Each leg of a mower's rear fork has a slot, open to the rear, that takes the end of the fixed wheel axle. Design the piece that shuts the slot; there is one on each leg, so 200,000 a year.

From the axle's centre:

- The axle is 12 mm thick, with flats 10 mm apart above and below.
- The leg is cast with draft and is 12 mm thick across. The slot is 10.1 mm high at the leg's inner side and 10.3 mm at its outer. The leg's rear face lies 12 mm behind the centre at the inner side and 11.8 mm at the outer.
- One M3 thread enters that face 10 mm above the centre.

When the wheel strikes an edge, the axle can push rearward with 100 N, and one leg may take it all. The slot itself carries the weight and the motor's torque. The place is wet and muddy, and the wheel must come out with a single hand tool.

With one screw the piece could swing aside, so it has a nose that fills the slot. The nose is 9.8 mm high, in a slot that is about 10.2 mm high there, and can turn only a few degrees. It reaches 5.6 mm in. Midway across the leg the sloping rear face lies 11.87 mm behind the centre, so a nose of 5.8 mm would end only 0.07 mm behind the axle. The castings can vary by more than that, and a nose that touches first keeps the plate off the leg, so that the screw bends it. The 5.6 mm leave 0.27 mm, and the screw pulls the plate home.

The plate is 9 x 21 mm and 4 mm thick, narrower than the leg. A push of 100 N acts 10 mm below the screw. Across the 3.4 mm hole that bends the plate with 1,000 N mm, or about 70 MPa. The plate's upper edge is 5 mm above the screw, so the screw is pulled with 100 x 15 / 5 = 300 N, which an M3 bears.

Zinc die casting gives plate, nose and hole in one shot, accurate enough to need no machining. It also stands that stress with room to spare. The same piece fits both legs.

CAD program (build123d, mm):

```python
"""Axle keeper. Its z points to the tail and its y up; the origin is on the leg's rear face, 43 mm below the axle's centre. The nose holds the axle in the fork's slot."""

import math
from build123d import *

REAR_R = 43
DRAFT = 1
FLATS_AF = 10
LEG_FOOT = 12
KEEPER_SCREW_Z = 53
KEEPER_T = 4


def outline(points, plane=Plane.XY):
    """A face through corners (x, y) or (x, y, radius), facing along the plane's normal."""
    area = sum(a[0] * b[1] - b[0] * a[1] for a, b in zip(points, [*points[1:], points[0]]))
    face = Face(Wire.make_polygon([p[:2] for p in (points if area > 0 else points[::-1])]))
    for x, y, *radius in points:
        if radius and radius[0]:
            face = face.fillet_2d(radius[0], [face.vertices().sort_by_distance((x, y, 0))[0]])
    return plane * face


def plate(width, length, radius, at=(0, 0, 0), plane=Plane.XY):
    """A rounded rectangle about a point of the plane."""
    corners = [(at[0] + i * width / 2, at[1] + j * length / 2, radius) for i, j in ((-1, -1), (1, -1), (1, 1), (-1, 1))]
    return outline(corners, plane.offset(at[2]))


def cone(d, start, end, at=(0, 0), draft=0.5, plane=Plane.XY):
    """A round post or hole, d across at start, that narrows by its draft toward end."""
    place = Plane(plane.from_local_coords((*at, start)), plane.x_dir, plane.z_dir * math.copysign(1, end - start))
    height = abs(end - start)
    return Solid.make_cone(d / 2, d / 2 - height * math.tan(math.radians(draft)), height, place) if draft else Solid.make_cylinder(d / 2, height, place)


def prism(face, height, draft=DRAFT):
    """A face drawn along its normal (against it, if height is negative), narrowing by its draft."""
    return Solid.extrude_taper(face, face.normal_at() * height, draft) if draft else Solid.extrude(face, face.normal_at() * height)


def cut(*tools):
    add([t for tool in tools for t in (tool if isinstance(tool, list) else [tool])], mode=Mode.SUBTRACT)


def grow(*tools):
    add([t for tool in tools for t in (tool if isinstance(tool, list) else [tool])])


with BuildPart() as keeper:
    grow(prism(plate(9, 21, 4.4, (0, REAR_R + 4.5, 0)), KEEPER_T, 2), prism(plate(6, FLATS_AF - 0.2, 1, (0, REAR_R, 0)), 6.4 - LEG_FOOT, 2))  # the nose stops short of the axle, so that the plate seats
    cut(cone(3.4, -1, KEEPER_T + 1, (0, KEEPER_SCREW_Z), 0))

result = keeper.part
```
